- Turns a forearm, or a neck, on a servo that must feel torque only.
- Datum: the face of the servo's horn, z along the axis. The horn has four M2.5 threads on a 14 mm circle.
- A washer, 24 mm across and 1 mm thick, lies on the horn.
- A crossed roller bearing, bore 20 mm, fills z = 1 to 9. Its inner ring has to be clamped.
- A fixed retainer with a 31 mm bore ends at z = 11.
- The driven sleeve has a 38.3 mm bore and two opposite M3 screws at z = 20.
- A neck plate, or a board on spacers, sits on the end at z = 28, with two M3 screws on a 30 mm circle, a quarter turn from the sleeve's screws and 45° from the horn's threads.
- Torque 3.9 N m peak; bending about 16 N m, when a visitor tugs a fingertip.
- 180 a year.

Every surface that matters is round and concentric, so this is a turned part, in 6061-T6.

A 20.01 mm journal fits the bearing's bore, and a 26 mm shoulder stands on top of its inner ring. The journal ends 0.1 mm short of the washer, so four long M2.5 screws into the horn clamp the ring between washer and shoulder. The bending then goes into the bearing and not into the servo. At the journal, with its screw holes and 6 mm centre hole, 16 N m gives about 22 MPa against 240.

Above the retainer the body widens to 38 mm for the sleeve, 0.5 mm clear of the retainer's face. A 20 mm bore lets the screw heads and the driver down to a solid floor. The 9 mm wall left round it holds the M3 threads in the side and in the end.

CAD program (FreeCAD, mm):

```python
"""Spindle. Here z = 0 is the face of the servo's case, 3 below the horn's face, so each z is 3 more than in the brief."""

import math
import FreeCAD as App
import Part
from FreeCAD import Vector

LEFT, RIGHT = 1, -1  # signs for the sleeve's two opposite screws
PITCH = {2: 0.4, 2.5: 0.45, 3: 0.5, 4: 0.7, 5: 0.8, 6: 1, 8: 1.25}  # ISO metric coarse
CORE = {2: 1.6, 2.5: 2.05, 3: 2.5, 4: 3.3, 5: 4.2, 6: 5, 8: 6.8}
CLEAR = {2: 2.4, 2.5: 2.9, 3: 3.4, 4: 4.5, 5: 5.5, 6: 6.6, 8: 9}  # ISO 273, medium
LEAD_IN = 0.3
TURN_PLATE_T = 12
RETAINER_T = 2
SPINDLE_D, SPINDLE_L, SPINDLE_PCD = 38, 28, 30

RING_W = 8
NIP = 0.1  # each ring of a crossed roller bearing stands so far out of its seat, so that the screws clamp it
RING_BORE = 20
HORN_D, HORN_PCD = 20, 14
HORN_T = 3

UP = Vector(0, 0, 1)
DOWN = Vector(0, 0, -1)


def circle_of(pcd, count, z=0, start=0):
    turns = [math.radians(start + 360 * k / count) for k in range(count)]
    return [Vector(pcd / 2 * math.cos(t), pcd / 2 * math.sin(t), z) for t in turns]


def drilled(spots, along, d, depth):
    return [Part.makeCylinder(d / 2, depth, at, along) for at in spots]


def tapped(spots, along, thread, depth):
    return [Part.makeCylinder(thread / 2, depth, at, along).fuse(
                Part.makeCylinder(CORE[thread] / 2, depth + 3 * PITCH[thread], at, along)) for at in spots]


TURN_SEAT = TURN_PLATE_T - RING_W
SPINDLE_TOP, SPINDLE_SIDE, SPINDLE_FLOOR, SPINDLE_END = HORN_T + SPINDLE_L, 23, 15, TURN_SEAT + NIP

# Radius and z along the outside, from the top down, with a lead-in on each outer corner
rim, rim_end = SPINDLE_D / 2, TURN_PLATE_T + RETAINER_T + 0.5
shoulder = (RING_BORE + 6) / 2
journal = (RING_BORE + 0.01) / 2
outside = [
    (rim - LEAD_IN, SPINDLE_TOP), (rim, SPINDLE_TOP - LEAD_IN),
    (rim, rim_end + LEAD_IN), (rim - LEAD_IN, rim_end),
    (shoulder, rim_end),
    (shoulder, TURN_PLATE_T + LEAD_IN), (shoulder - LEAD_IN, TURN_PLATE_T),
    (journal, TURN_PLATE_T),
    (journal, SPINDLE_END + LEAD_IN), (journal - LEAD_IN, SPINDLE_END),
]

# The bore, from the axis back up to the top
bore = HORN_D / 2
inside = [
    (0, SPINDLE_END), (0, SPINDLE_FLOOR), (bore, SPINDLE_FLOOR),
    (bore, SPINDLE_TOP - LEAD_IN), (bore + LEAD_IN, SPINDLE_TOP),
]

points = [Vector(r, 0, z) for r, z in outside + inside]
profile = Part.Face(Part.makePolygon(points + points[:1]))
piece = profile.revolve(Vector(0, 0, 0), Vector(0, 0, 1), 360)

# Four screws in the driving horn
holes = drilled(circle_of(HORN_PCD, 4, SPINDLE_FLOOR, 45), DOWN, CLEAR[2.5], SPINDLE_FLOOR - SPINDLE_END)
holes += drilled([Vector(0, 0, SPINDLE_END)], UP, 6, SPINDLE_FLOOR - SPINDLE_END)
holes += tapped(circle_of(SPINDLE_PCD, 2, SPINDLE_TOP), DOWN, 3, 7)
# M3 through the sleeve's wall, each tool starting 1 outside it
for s in (LEFT, RIGHT):
    holes += drilled([Vector(0, s * (SPINDLE_D / 2 + 1), SPINDLE_SIDE)], Vector(0, -s, 0), 3, 10 + 1)

result = piece.cut(holes)
Part.show(result)
```
